A mobile robot shows its state by a blue glow behind a clear visor. This part spreads the light of the left lamp.

- It shows through a window in a 2 mm silver bezel. From the centreline and the floor, the window's corners lie at (72, 226), (165, 226), (208, 243), (160, 256) and (88, 261) mm.
- The bezel's inner face is curved both ways: it runs 5.2 mm inside a body skin that has a 506 mm arc in plan and rolls over at a 130 mm radius to a roof 303 high.
- It carries a lamp board of 96 × 20 mm with two 3.2 mm holes 86 apart and a row of small lamps between them.
- No lamp should show as a bright dot.
- The board must be replaceable.
- 300 a year, indoors.

The front has to follow a double curve and the back has to be flat for the board. At 300 a year a printer does both without a tool. I print it in translucent blue PETG, lying on its back, so the material itself colours and scatters the light.

The back is turned 15° outward and tilted 31° up, roughly square to the curved bezel, which keeps the lens shallow. The front takes the curve of the bezel's inner face with 0.2 mm left for adhesive. It laps about 4 mm behind the window's lower edge and 6 mm behind the upper, and that lap is the bond.

A pocket 5 mm deep with sloping sides makes room for the lamps. Two blind 2.3 mm holes, 86 apart, take 2.9 mm tapping screws, so the board comes off while the lens stays bonded.

The model, in build123d:

```python
"""Left lamp lens, lying on its back.

The back is z = 0 and the origin lies midway between the two screw holes; x points to the robot's left and y up the slope.
The body's skin and the window are drawn from the floor at the robot's middle, with the nose toward -x and left toward -y; lamp_seat places the lens there.
"""

import math
from collections import namedtuple
from functools import cache
from build123d import *

CORNER, CORNER_R = 182, 170  # centre (x and y) and radius of the plan's corners
END_SHIFT = 100  # the end arcs' centres lie so far beyond the middle
SKIRT_Z, ROOF_Z = 30, 303
SHOULDER_R, CREASE_R, CREASE_Z = 130, 28, 200
DRAFT = 1
WALL = 3
END_R = math.hypot(CORNER + END_SHIFT, CORNER) + CORNER_R
BEZEL_T = 2
BOND = 0.2
LAMP_EDGE = [(72, 226, 8), (165, 226, 30), (208, 243, 5), (160, 256, 60), (88, 261, 10)]  # y, z, radius
LAMP_Y, LAMP_Z, LAMP_TURN, LAMP_TILT, LAMP_DEPTH = 130, 242, 15, 31, 20
LAMP_LAP, LAMP_RIM_Z = 5, 11
LAMP_BOARD, LAMP_HOLES = (96, 20), 86
UP, DOWN = (0, 0, 1), (0, 0, -1)
PITCH = {3: 0.5, 4: 0.7, 5: 0.8, 6: 1, 8: 1.25, 10: 1.5}
Bore = namedtuple("Bore", "at along d depth kind sink")


def drilled(d, spots, depth, along=DOWN, kind="drill"):
    return [Bore(tuple(at), tuple(along), d, depth, kind, 0) for at in spots]


def bore(holes, blind=False):
    """Cuts the holes into the part that is being built. A blind thread has four pitches of core hole and the drill's point below it."""
    cutters = []
    for h in holes:
        r, mouth = h.d / 2, Plane(h.at, z_dir=h.along)
        cutter = Solid.make_cylinder(r, h.depth + 0.5, mouth.offset(-0.5))
        if h.sink:
            cutter += Solid.make_cone(h.sink / 2, r, h.sink / 2 - r, mouth)
        if blind:
            core, run = (r - PITCH[h.d] / 2, 4 * PITCH[h.d]) if h.kind == "tap" else (r - 0.1, 0.5)
            cutter += Solid.make_cylinder(core, run, mouth.offset(h.depth)) + Solid.make_cone(core, 0, 0.6 * core, mouth.offset(h.depth + run))
        cutters.append(cutter)
    add(cutters, mode=Mode.SUBTRACT)


def polar(r, angle, z=0):
    return (r * math.cos(math.radians(angle)), r * math.sin(math.radians(angle)), z)


def grid(dx, dy, z=0, x=0, y=0):
    """Two or four points about (x, y)."""
    return [(x + i * dx / 2, y + j * dy / 2, z) for i in ((-1, 1) if dx else (0,)) for j in ((-1, 1) if dy else (0,))]


def outline(corners):
    """A face through (u, v) or (u, v, radius)."""
    with BuildSketch() as face:
        with BuildLine():
            Polyline(*[c[:2] for c in corners], close=True)
        make_face()
        for u, v, *radius in corners:
            if radius:
                fillet(face.vertices().sort_by_distance((u, v, 0))[0], radius[0])
    flat = face.sketch.face()
    return flat if flat.normal_at().Z > 0 else -flat


def grown(face, by):
    return Face(face.outer_wire().offset_2d(by, kind=Kind.INTERSECTION)) if by else face


def plan(inset, flat_sides=True):
    """The body's outline from above: end arcs, round corners and flat sides (or arcs there too, for the shoulder)."""
    r, reach = CORNER_R - inset, END_R - inset
    tx, ty, _ = Vector(-END_SHIFT, 0) + Vector(CORNER + END_SHIFT, CORNER).normalized() * reach
    mid = CORNER + r * math.sqrt(0.5)
    with BuildSketch() as shape:
        with BuildLine():
            for i in (1, -1):
                ThreePointArc((i * tx, -ty), (i * (reach - END_SHIFT), 0), (i * tx, ty))
                if flat_sides:
                    Line((-CORNER, i * (CORNER + r)), (CORNER, i * (CORNER + r)))
                else:
                    ThreePointArc((-ty, i * tx), (0, i * (reach - END_SHIFT)), (ty, i * tx))
                for j in (1, -1):
                    ThreePointArc((i * tx, j * ty), (i * mid, j * mid), (i * CORNER, j * (CORNER + r)) if flat_sides else (i * ty, j * tx))
        make_face()
    face = shape.sketch.face()
    return face if face.normal_at().Z > 0 else -face


def lean(z):
    return (z - SKIRT_Z) * math.tan(math.radians(DRAFT))


def on_end(y, z, inset=0):
    """The plane that touches the nose's end arc there, facing out."""
    angle = math.degrees(math.asin(y / (END_R - lean(z))))
    return Plane(Vector(END_SHIFT, 0, z) + Vector(polar(END_R - lean(z) - inset, 180 - angle)), polar(1, 270 - angle), polar(1, 180 - angle))


@cache
def skin(inset=0):
    """The whole body as one solid, so far inside its outer face."""
    with BuildPart() as shoulder:
        extrude(Pos(0, 0, -5) * plan(inset + 0.2, flat_sides=False), amount=ROOF_Z - inset + 5)
        fillet(shoulder.edges().group_by(Axis.Z)[-1], SHOULDER_R - inset)
        extrude(Pos(0, 0, -5) * plan(-10, flat_sides=False), amount=CREASE_Z - 15)
    with BuildPart() as body:
        loft([Pos(0, 0, z) * plan(inset + lean(z)) for z in (0, ROOF_Z + 5)], ruled=True)
        add(shoulder.part, mode=Mode.INTERSECT)
        walls = body.faces().filter_by(lambda f: f.bounding_box().min.Z < 1)
        crease = {e for f in walls for e in f.edges() if e.bounding_box().min.Z > CREASE_Z - 15}
        fillet(crease, CREASE_R - inset)
    return body.part


def lamp_outline(side, grow=0):
    return grown(outline([(side * y, z, r) for y, z, r in LAMP_EDGE]), grow)


def from_front(face):
    """A face drawn in y and z, pushed through the nose."""
    return Solid.extrude(Plane.YZ.offset(-450) * face, (200, 0, 0))


def lamp_seat(side):
    """The lens's back, on which the lamp board lies; it faces out."""
    front = on_end(side * LAMP_Y, CREASE_Z).origin
    level_out = Vector(polar(1, 180 - side * LAMP_TURN))
    out = level_out * math.cos(math.radians(LAMP_TILT)) + Vector(UP) * math.sin(math.radians(LAMP_TILT))
    back = (17 + LAMP_DEPTH / math.cos(math.radians(LAMP_TILT))) / math.cos(math.radians(LAMP_TURN))
    return Plane((front.X + back, front.Y, LAMP_Z), polar(1, 270 - side * LAMP_TURN), out)


side = -1

seat = lamp_seat(side)
rim = seat.to_local_coords(from_front(lamp_outline(side, LAMP_LAP))).split(Plane.XY.offset(LAMP_RIM_Z), keep=Keep.BOTTOM).faces().sort_by(Axis.Z)[-1]
with BuildPart() as printed:
    extrude(Pos(0, 0, -LAMP_RIM_Z) * rim, amount=2 * LAMP_DEPTH, dir=UP)
    add(seat.to_local_coords(skin(WALL + BEZEL_T + 2 * BOND)), mode=Mode.INTERSECT)
    with BuildSketch():  # room for the lamps
        RectangleRounded(LAMP_HOLES - 10, LAMP_BOARD[1] - 4, 3)
    extrude(amount=5, taper=30, mode=Mode.SUBTRACT)
    bore(drilled(2.3, grid(LAMP_HOLES, 0), 9, UP))

result = printed.part
```
